A small pawl in a watch clasp needs a spring to keep its tooth in a rack. The tooth is 5.5 mm from the pivot and should be held down with about 3 N; at full lift, 11.5° further, it should stay under 5 N so that a finger can release it easily.

The spring goes on the pivot pin, 1.2 mm in diameter, whose centre is the datum (x toward the tooth, z up). There is 5.4 mm of room along the pin between the pawl's two hubs. On one side it can press on the blade below, whose top is at z = -2.35 at x = -2.8. On the other it can press toward +x on an upright face of the pawl at x = 1.4, which ends at z = 1.9. The place gets wet with sea water. 60,000 a year.

A torque about a pin calls for a torsion coil. Three newtons at 5.5 mm is about 17 N mm.

I use 0.6 mm wire of 301 spring steel, coiled 3.0 mm outside with a little over six turns. Its rate is 190,000 × 0.6⁴ / (64 × 2.4 × 6.2) = 26 N mm per radian, or 0.45 per degree. Fitted with 38° of wind-up it gives 17 N mm, so 3.1 N at the tooth. At full lift it gives 22 N mm, or 4.1 N. The wire then carries 32 × 22 / (π × 0.6³) = 1,040 MPa, which asks for hard-drawn wire.

The turns are pitched at 0.7 mm, so they don't rub. The coil is 4.9 mm long and fits between the hubs. Its 1.8 mm bore sits loosely on the pin.

Both legs are straight and simple to bend: 3.1 mm to reach the blade, and 2.2 mm up the pawl's face, so that it presses near the top. The program draws the spring as fitted, with its legs 115° apart. It must be coiled with them 153° apart, 38° more, or it won't press on the pawl at all.

The part in FreeCAD (millimetres):

```python
"""Pawl spring, drawn as fitted, with 38° of wind-up: free, its legs stand 153° apart, not 115°.

The origin is the middle of the coil, which the legs push to x = -0.26, z = 0.15 from the pin's centre.
Here y points up (the brief's z), and z runs along the pin.
"""

import FreeCAD as App
import Part
from FreeCAD import Vector

COIL_WIRE, COIL_R, COIL_TURNS, COIL_PITCH = 0.6, 1.2, 6, 0.7
COIL_IN = 20
COIL_OUT = 85
BED_LEG, PAWL_LEG = 3.1, 2.2
COIL_SWEEP = 360 * COIL_TURNS + COIL_OUT - COIL_IN
COIL_L = COIL_PITCH * COIL_SWEEP / 360


def coil_path():
    """The coil alone, wound about z from the blade's leg to the pawl's."""
    coil = Part.makeHelix(COIL_PITCH, COIL_L, COIL_R)
    coil.Placement = App.Placement(
        Vector(0, 0, -COIL_L / 2), App.Rotation(Vector(0, 0, 1), COIL_IN - 90)
    )
    return coil


path = coil_path()
helix = path.Edges[0]
bed_dir = helix.tangentAt(helix.FirstParameter)
pawl_dir = helix.tangentAt(helix.LastParameter)
bed_end = Part.Wire(Part.makeCircle(COIL_WIRE / 2, helix.valueAt(helix.FirstParameter), bed_dir))
pawl_end = Part.Wire(Part.makeCircle(COIL_WIRE / 2, helix.valueAt(helix.LastParameter), pawl_dir))

coil = path.makePipeShell([bed_end], True, True)
bed_leg = Part.Face(bed_end).extrude(bed_dir * -BED_LEG)
pawl_leg = Part.Face(pawl_end).extrude(pawl_dir * PAWL_LEG)

result = coil.fuse(bed_leg).fuse(pawl_leg).removeSplitter()
Part.show(result)
```
